This body carries everything else on a 1.1 kg quadcopter and keeps rain out; 300 a year. From the ground under its middle, nose to -y, four 14 mm arm tubes at z 17 and 45° fold up 90° on M3 bolts at radius 47.5, z 18; each lock pin, 3 to 3.9 mm, presses down 145 N at radius 38.3, z 14, and an 11.6 x 5.2 mm plug enters at z 21.4, where a 14 x 7.4 x 2 mm silicone grommet, squeezed by 0.4 mm in width and height, then seals its leads from inside. M2 screws hold the lid (±26.5, ±26.5, 63), floor plate (±14, -41.2; ±41, ±9; ±7, 52.6; 7.9), tilt frame (±9, -46, 58.5; ±8, -46, 14), tray (±19.3, 27.2, 60) and battery socket (±11, 41, 58); 2.9 mm battery pegs stand at (±21, -8 and 12, 26.5), a servo with its pinion reaches (±13, -29, 22 to 53), its leads and the camera's pass inside through a grommet for an 8 mm hole at (-6, -28, 48.4), and the left wall, x 46, takes an 8 mm button at z 35 and M3 contacts at y ±5.5, z 20.5.

So many seats on one body, at 300 a year, suit PA12 printed from powder. It is printed upright, so that both sealing rims come out flat. The outer walls are 2 mm.

Each arm swings between two 4 mm gussets, 14.2 mm apart. Seats for bolt head and nut leave 3 mm of each, so the bolt's 155 N (145 N plus thrust) makes 155 / (2 x 3 x 3) = 8.6 MPa. A solid block behind the fork holds the tapered pin socket, at 145 / (4 x 3.4) = 11 MPa. A lip below it pushes the sprung pin back as the arm comes down; without it the tip would catch under the rim.

A 1.5 mm deck carries the battery and is open in the middle for leads. The servo stands in a niche that is closed toward the inside, so the nose can stay open to the weather. Collars 1.2 mm high round the lid and floor screws locate the gaskets and limit their squeeze. All M2 screws go into heat-set inserts.

CAD program (FreeCAD, mm):

```python
"""Shell."""

import math
import FreeCAD as App
import Part
from FreeCAD import Vector

ARM_ANGLES = (225, 315, 45, 135)
ARM_Z = 17
CROSS_BOLT_R = 47.5
CROSS_BOLT_RISE = 1
CROSS_BOLT_HOLE = 3.1
ROOT_WALL, ROOT_BACK, ROOT_HALF, ROOT_NOTCH, ROOT_LIP, ROOT_BAY = 40.3, 36, 9.6, 38, -10.5, 8
LOCK_Z = -3
LOCK_D = 3.9
LOCK_TIP_D = 3
LOCK_TAPER = 5
LOCK_GRIP = 4
LOCK_RESERVE = 1
LOCK_FROM = ROOT_WALL - LOCK_GRIP
LEAD_Z = 4.4
ROOT_GROMMET = (13.6, 7, 2)
FLAT, FLAT_HALF, DIAGONAL = 46, 12, 43.5
TAIL, BULKHEAD, NOSE_HALF = 57, -46, 17.5
NOSE_ROOT = -42.2
WALL = 2
PLAY = 0.3  # between printed pieces
GASKET_GAP = 1.2
COLLAR_D = 5
SHELL_FOOT = 9.1
SEAM = 63
RIM = SEAM - GASKET_GAP
FLUTE_R, FLUTE_D = CROSS_BOLT_R + CROSS_BOLT_RISE, 14.4
GUSSET_GAP, GUSSET_T, GUSSET_R, GUSSET_KNEE, GUSSET_TOP = 14.2, 4, 56.5, 29, 51
BOLT_SEAT = GUSSET_GAP / 2 + GUSSET_T - 1
LID_SCREW = 26.5
BOSS_D, BOSS_H = 6.4, 6  # round an M2 insert
DECK, DECK_T, DECK_RAIL, DECK_WINDOW = 26.5, 1.5, (17, 25), 34  # the battery stands on it
BUTTON_Z = 35
BUTTON_D = 8
CONTACT_Y, CONTACT_Z = 5.5, 20.5
COVER_TOP = SHELL_FOOT - GASKET_GAP
COVER_SCREWS = [(side * x, y) for x, y in ((14, -41.2), (41, -9), (41, 9), (7, 52.6)) for side in (-1, 1)]
FRAME_SCREWS = [(9, 58.5), (-9, 58.5), (8, 14), (-8, 14)]
NICHE_HALF, NICHE_WALL = 13.5, 1.5
NICHE = [(-28, 29, 55.5), (-34.4, 21, 55.5)]  # back, floor and roof of its two steps
GROMMET_X = -6
GROMMET_Z = 48.4
GROMMET_HOLE = 8
MOTOR_PLUG = (11.6, 5.2)
HOLDER_X = 21
PEG_YS = (-8, 12)  # unequal, so that the pack seats only one way round
PLUG_W = 15.6
PLUG_Y = 41
PLUG_Z = 45
SOCKET_H, SOCKET_FLANGE, SOCKET_SCREW_X = 16, 3, 11
TRAY_SEAT = 60
TRAY_SCREW = (19.3, 27.2)
X, Y, Z = Vector(1, 0, 0), Vector(0, 1, 0), Vector(0, 0, 1)


def polar(r, angle):
    return r * math.cos(math.radians(angle)), r * math.sin(math.radians(angle))


ARMS = [App.Placement(Vector(0, 0, ARM_Z), App.Rotation(Z, angle)) for angle in ARM_ANGLES]
OUTBOARD = (-1, 1, -1, 1)  # the side of each arm that is turned away from nose and tail
LID_SCREWS = [(x, y) for x in (-LID_SCREW, LID_SCREW) for y in (-LID_SCREW, LID_SCREW)]
TRAY_SCREWS = [(side * TRAY_SCREW[0], TRAY_SCREW[1]) for side in (-1, 1)]
SOCKET_SCREWS = [(side * SOCKET_SCREW_X, PLUG_Y, PLUG_Z + SOCKET_H - SOCKET_FLANGE) for side in (-1, 1)]
CONTACT_SEATS = [Vector(FLAT, side * CONTACT_Y, CONTACT_Z) for side in (-1, 1)]
FRAME_SEATS = [Vector(x, BULKHEAD, z) for x, z in FRAME_SCREWS]


def block(xs, ys, zs):
    """A box between two values on each axis."""
    return Part.makeBox(abs(xs[1] - xs[0]), abs(ys[1] - ys[0]), abs(zs[1] - zs[0]), Vector(min(xs), min(ys), min(zs)))


def rounded(box, axis, radius):
    """Rounds the edges of a box that run along the axis."""
    edges = [e for e in box.Edges if abs(e.tangentAt(e.FirstParameter).dot(axis)) > 0.9]
    return box.makeFillet(radius, edges)


def insert_hole(point, way, length=4, spare=1.5, thread=2):
    """The seat of a heat-set insert, with room under it for the screw's tip."""
    seat = Part.makeCylinder((thread + 1) / 2, length, point, way)
    return seat.fuse(Part.makeCylinder(thread / 2 + 0.2, length + spare, point, way))


def arc(centre, start, end):
    """The shorter arc round a centre."""
    middle = (start - centre) + (end - centre)
    middle.normalize()
    return Part.Arc(start, centre + middle * (start - centre).Length, end).toShape()


def plan(inset=0):
    """The capsule from above: side flats, four bowed faces, the tail, and the bulkhead."""
    bow = DIAGONAL / math.sqrt(2)
    front = Part.Arc(Vector(FLAT_HALF, FLAT, 0), Vector(bow, bow, 0), Vector(FLAT, FLAT_HALF, 0)).toShape().Curve
    rear = Part.Arc(Vector(FLAT, -FLAT_HALF, 0), Vector(bow, -bow, 0), Vector(NOSE_HALF, NOSE_ROOT, 0)).toShape().Curve

    def blend(face, x, radius, side):
        """The centre of a corner's rounding; a negative radius lies outside the bowed face."""
        c = face.Center
        return Vector(x, c.y + side * math.sqrt((face.Radius - radius) ** 2 - (x - c.x) ** 2), 0)

    def touch(face, centre):
        """Where a rounding meets the bowed face."""
        way = centre - face.Center
        way.normalize()
        return face.Center + way * (face.Radius - inset)

    tail = Vector(FLAT_HALF - 3, TAIL - 3, 0)
    neck = blend(front, FLAT_HALF + 3, -3, 1)
    upper = blend(front, FLAT - 6, 6, 1)
    lower = blend(rear, FLAT - 6, 6, -1)
    nose = blend(rear, NOSE_HALF + 6, -6, -1)

    tail_end = Vector(tail.x, TAIL - inset, 0)
    tail_side = Vector(FLAT_HALF - inset, tail.y, 0)
    neck_side = Vector(FLAT_HALF - inset, neck.y, 0)
    upper_side = Vector(FLAT - inset, upper.y, 0)
    lower_side = Vector(FLAT - inset, lower.y, 0)
    foot = BULKHEAD + inset
    height = max(nose.y, foot)
    toe = Vector(nose.x - math.sqrt((6 + inset) ** 2 - (height - nose.y) ** 2), height, 0)
    corner = Vector(toe.x, foot, 0)

    half = [
        arc(tail, tail_end, tail_side),
        Part.LineSegment(tail_side, neck_side).toShape(),
        arc(neck, neck_side, touch(front, neck)),
        arc(front.Center, touch(front, neck), touch(front, upper)),
        arc(upper, touch(front, upper), upper_side),
        Part.LineSegment(upper_side, lower_side).toShape(),
        arc(lower, lower_side, touch(rear, lower)),
        arc(rear.Center, touch(rear, lower), touch(rear, nose)),
        arc(nose, touch(rear, nose), toe),
    ]
    if height > foot + 1e-6:
        half.append(Part.LineSegment(toe, corner).toShape())
    bulkhead = Part.LineSegment(corner, Vector(-corner.x, foot, 0)).toShape()
    other_half = [e.mirror(Vector(0, 0, 0), X) for e in reversed(half)]
    tail_edge = Part.LineSegment(Vector(-tail_end.x, tail_end.y, 0), tail_end).toShape()
    return Part.Face(Part.Wire(half + [bulkhead] + other_half + [tail_edge]))


def rise(outline, low, high):
    """Extrudes a level outline between two heights."""
    return outline.translated(Vector(0, 0, low)).extrude(Vector(0, 0, high - low))


def root_cuts():
    """What one arm takes out of the shell: its bay, the lock pin's socket, and the window for its plug and grommet."""
    slope = (LOCK_D - LOCK_TIP_D) / 2 / LOCK_TAPER
    bay = block((ROOT_WALL, GUSSET_R), (-GUSSET_GAP / 2, GUSSET_GAP / 2), (ROOT_LIP, ROOT_BAY))
    # the socket is eased upward, so that the pin's taper wedges the arm down on its stop
    sockets = [
        Part.makeCone(
            LOCK_TIP_D / 2 - slope * (2 * LOCK_RESERVE - 0.5),
            LOCK_D / 2,
            LOCK_TAPER + 2 * LOCK_RESERVE - 0.5,
            Vector(LOCK_FROM - 2 * LOCK_RESERVE + 0.5, 0, LOCK_Z + z),
            X,
        )
        for z in (0, PLAY)
    ]
    w, h = [side / 2 + PLAY for side in MOTOR_PLUG]
    window = rounded(block((ROOT_BACK, ROOT_WALL), (-w, w), (LEAD_Z - h, LEAD_Z + h)), X, 1)
    w, h = [side / 2 for side in ROOT_GROMMET[:2]]
    grommet = rounded(block((ROOT_BACK, ROOT_BACK + ROOT_GROMMET[2]), (-w, w), (LEAD_Z - h, LEAD_Z + h)), X, 2)
    return bay.fuse(sockets + [window, grommet]).removeSplitter()


def at_arms(shape):
    return [shape.transformed(arm.toMatrix()) for arm in ARMS]


cuts = root_cuts()

gusset = Part.Face(Part.makePolygon([
    Vector(x, GUSSET_GAP / 2, z)
    for x, z in (
        (DIAGONAL - 2.5, SHELL_FOOT),
        (GUSSET_R, SHELL_FOOT),
        (GUSSET_R, GUSSET_KNEE),
        (DIAGONAL - 2.5, GUSSET_TOP),
        (DIAGONAL - 2.5, SHELL_FOOT),
    )
])).extrude(Vector(0, GUSSET_T, 0))
gusset = gusset.makeFillet(8, [e for e in gusset.Edges if e.BoundBox.XMin > GUSSET_R - 0.1 and e.BoundBox.YLength > 1])
gussets = [gusset, gusset.mirror(Vector(0, 0, 0), Y)]

# the block behind a fork, the socket's boss, and the lip that pushes the pin back as the arm comes down
root = block((ROOT_BACK, DIAGONAL - 2), (-ROOT_HALF, ROOT_HALF), (SHELL_FOOT - ARM_Z, DECK - ARM_Z)).fuse([
    block((LOCK_FROM - 3, ROOT_BACK), (-4.5, 4.5), (SHELL_FOOT - ARM_Z, LOCK_Z + 3.6)),
    block((ROOT_NOTCH + PLAY, ROOT_WALL), (1 - GUSSET_GAP / 2, GUSSET_GAP / 2 - 1), (ROOT_LIP, SHELL_FOOT - ARM_Z)),
]).removeSplitter()

shell = rise(plan(), SHELL_FOOT, RIM)
shell = shell.fuse([g.rotated(Vector(0, 0, 0), Z, angle) for angle in ARM_ANGLES for g in gussets]).removeSplitter()
flutes = [
    Part.makeCylinder(FLUTE_D / 2 + WALL, RIM, Vector(*polar(FLUTE_R, angle), 0))
    for angle in ARM_ANGLES
]
shell = shell.cut(rise(plan(WALL), SHELL_FOOT, RIM).cut(flutes))
shell = shell.fuse(at_arms(root)).removeSplitter()

# deck with two rails for the battery
deck_zs = (DECK - DECK_T - 1, DECK + 1)
openings = [block((-DECK_RAIL[0], DECK_RAIL[0]), (-1.5 * TAIL, 1.5 * TAIL), deck_zs)]
for side in (-1, 1):
    window = block((side * DECK_RAIL[1], side * (DECK_RAIL[1] + FLAT)), (-DECK_WINDOW / 2, DECK_WINDOW / 2), deck_zs)
    openings.append(rounded(window, Z, 3))
    for y in PEG_YS:
        openings.append(Part.makeCylinder(1.75, DECK_T + 2, Vector(side * HOLDER_X, y, deck_zs[0])))
shell = shell.fuse(rise(plan(WALL / 2), DECK - DECK_T, DECK).cut(openings)).removeSplitter()

shell = shell.cut(at_arms(cuts))
shell = shell.cut(at_arms(Part.makeCylinder(FLUTE_D / 2, RIM, Vector(FLUTE_R, 0, ROOT_BAY))))

# columns for the lid screws, with collars that locate the gasket and limit its squeeze; brackets for the tray
added = []
for x, y in LID_SCREWS:
    added.append(Part.makeCylinder(BOSS_D / 2, RIM - DECK, Vector(x, y, DECK)))
    added.append(Part.makeCylinder(COLLAR_D / 2, GASKET_GAP, Vector(x, y, RIM)))
for x, y in TRAY_SCREWS:
    low = TRAY_SEAT - BOSS_H - 1
    added.append(Part.makeCylinder(BOSS_D / 2, BOSS_H + 1, Vector(x, y, low)))
    added.append(block((x, x + math.copysign(6, x)), (y - BOSS_D / 2 + 1, y + BOSS_D / 2 - 1), (low, TRAY_SEAT)))
shell = shell.fuse(added).removeSplitter()

# bosses and collars for the bottom cover, and bosses for the tilt frame
added = []
for x, y in COVER_SCREWS:
    added.append(Part.makeCylinder(BOSS_D / 2 + 0.3, BOSS_H, Vector(x, y, SHELL_FOOT)))
    added.append(Part.makeCylinder(COLLAR_D / 2, GASKET_GAP, Vector(x, y, COVER_TOP)))
for seat in FRAME_SEATS:
    added.append(Part.makeCylinder(BOSS_D / 2 - 0.2, BOSS_H + 0.5, seat, Y))
shell = shell.fuse(added).removeSplitter()

# niche for the servo, closed toward the capsule
shell = shell.fuse([
    block(
        (-NICHE_HALF - NICHE_WALL, NICHE_HALF + NICHE_WALL),
        (BULKHEAD, back + NICHE_WALL),
        (floor - NICHE_WALL, roof + NICHE_WALL),
    )
    for back, floor, roof in NICHE
]).removeSplitter()
shell = shell.cut([block((-NICHE_HALF, NICHE_HALF), (BULKHEAD, back), (floor, roof)) for back, floor, roof in NICHE])
shell = shell.cut(Part.makeCylinder(GROMMET_HOLE / 2, NICHE_WALL, Vector(GROMMET_X, NICHE[0][0], GROMMET_Z), Y))

# two brackets for the XT60 socket's flange
top = SOCKET_SCREWS[0][2]
low = top - BOSS_H - 1
half = BOSS_D / 2 + 0.3
brackets = rise(plan(WALL / 2), low, top).common(block((-FLAT, FLAT), (PLUG_Y - half, PLUG_Y + half), (low, top)))
brackets = brackets.cut(block(
    (-PLUG_W / 2 - PLAY, PLUG_W / 2 + PLAY),
    (PLUG_Y - BOSS_D, PLUG_Y + BOSS_D),
    (low - 1, top + 1),
))
shell = shell.fuse(brackets).removeSplitter()

holes = [Part.makeCylinder(BUTTON_D / 2 + 0.1, WALL, Vector(FLAT, 0, BUTTON_Z), -X)]  # power button
holes += [Part.makeCylinder(1.6, WALL, seat, -X) for seat in CONTACT_SEATS]  # charge contacts
shell = shell.cut(holes)

# cross bolts, with a seat for the head and a pocket for the nut
holes = []
corner_r = 5.7 / 2 / math.cos(math.radians(30))
for arm, side in zip(ARMS, OUTBOARD):
    seat = Vector(CROSS_BOLT_R, side * BOLT_SEAT, CROSS_BOLT_RISE)
    head = Part.makeCylinder(3, 1.2, seat, Y * side)
    bolt = Part.makeCylinder(CROSS_BOLT_HOLE / 2, 2 * BOLT_SEAT, seat, Y * -side)
    corners = []
    for i in range(6):
        up, across = polar(corner_r, 60 * i)
        corners.append(Vector(CROSS_BOLT_R + across, -side * BOLT_SEAT, CROSS_BOLT_RISE + up))
    nut = Part.Face(Part.makePolygon(corners + corners[:1])).extrude(Y * (-side * 1.2))
    holes += [tool.transformed(arm.toMatrix()) for tool in (head, bolt, nut)]
shell = shell.cut(holes)

holes = [insert_hole(Vector(x, y, SEAM), -Z, spare=2.5) for x, y in LID_SCREWS]
holes += [insert_hole(Vector(x, y, TRAY_SEAT), -Z) for x, y in TRAY_SCREWS]
holes += [insert_hole(Vector(*point), -Z) for point in SOCKET_SCREWS]
holes += [insert_hole(seat, Y) for seat in FRAME_SEATS]
holes += [insert_hole(Vector(x, y, COVER_TOP), Z) for x, y in COVER_SCREWS]
shell = shell.cut(holes).removeSplitter()

result = shell
Part.show(result)
```
